A strut has to take hold of a drone's arm without any hole in the arm, which is a thin tube 45 mm across. Design the piece that does it, in pairs round the tube.

The strut's eye is 7.8 mm thick and 18 mm across, and turns on an M6 bolt. The bolt's axis lies 37.5 mm from the tube's axis and square to the tube. On two arms the next such clamp is only 40 mm further along.

The strut pulls with up to 1.1 kN at a slant, of which about 750 N act along the arm. The clamp must not creep under vibration. It is set once, in a fixture, and stays on the arm when the strut comes off. Yearly need: 480 pieces.

No hole in the arm means grip and glue. Two identical halves of 6061 wrap the tube, each 18 mm wide with a 3 mm band, so neighbours 40 mm apart stay 22 mm clear.

On one side each half carries a 4.5 mm ear, set 4 mm off the middle, so a pair forms an 8 mm fork for the eye. The ears are rounded round the 6.1 mm bolt hole, and a 4.2 mm fillet leads each into the band. On the other side the ears leave a 1 mm gap, which an M4 bolt pinches.

The bore is 0.1 mm over the tube for adhesive. The 750 N along the arm spread over some 2,380 mm² of glue, or 0.32 MPa on average. But they pull 37.5 mm off the tube's axis, and this 28 N m rocks the band: beside the fork the shear rises to about 1.5 MPa. A structural epoxy on bare, roughened aluminium bears over 10 MPa.

The band's outline is cut along the tube, the ears' rounding and the bolt holes square to it; milling it from a block takes three set-ups.

The model, in OpenSCAD:

```openscad
// Large band half. Half a band clamp for a tube along Z; two alike take a strut's eye between their ears.

$fn = 192;

BOND = 0.1;   // play of a bonded round seat, on the diameter
CLEAR = 4.5;  // clearance hole, M4
ARM_D = 45;
BAND_W = 18;
BAND_T = 3;
BAND_EAR = 4.5;
BAND_GAP = 0.5;
BAND_FILLET = 4.2;
BAND_PINCH = 9.5;  // bolts, from the tube's skin
BAND_PIN = 15;
FORK_W = 8;
EYE_HOLE = 6.1;

d = ARM_D;
pin = d / 2 + BAND_PIN;

// Across the tube: the pinch ear at -x, the fork's ear at +x.
module band_outline(d) {
    r = d / 2;
    pinch_end = r + BAND_PINCH + 4.5;
    difference() {
        // rounds the inner corners between band and ears
        offset(r = -BAND_FILLET) offset(delta = BAND_FILLET)
            difference() {
                union() {
                    circle(r + BAND_T);
                    translate([-pinch_end, BAND_GAP])
                        square([pinch_end, BAND_EAR]);
                    translate([0, FORK_W / 2])
                        square([r + BAND_PIN + BAND_W / 2, BAND_EAR]);
                }
                translate([-2 * d, BAND_GAP - 2 * d])
                    square(2 * d);
                translate([0, FORK_W / 2 - 2 * d])
                    square(2 * d);
            }
        circle(r + BOND / 2);
    }
}

// Along the tube: the fork ear's round end and the bolt holes.
module ends() {
    translate([pin, 0]) {
        difference() {
            translate([0, -BAND_W])
                square([BAND_W, 2 * BAND_W]);
            circle(BAND_W / 2);
        }
        circle(EYE_HOLE / 2);
    }
    translate([-d / 2 - BAND_PINCH, 0])
        circle(CLEAR / 2);
}

difference() {
    linear_extrude(BAND_W, center = true)
        band_outline(d);
    rotate([90, 0, 0])
        linear_extrude(2 * d, center = true)
            ends();
}
```
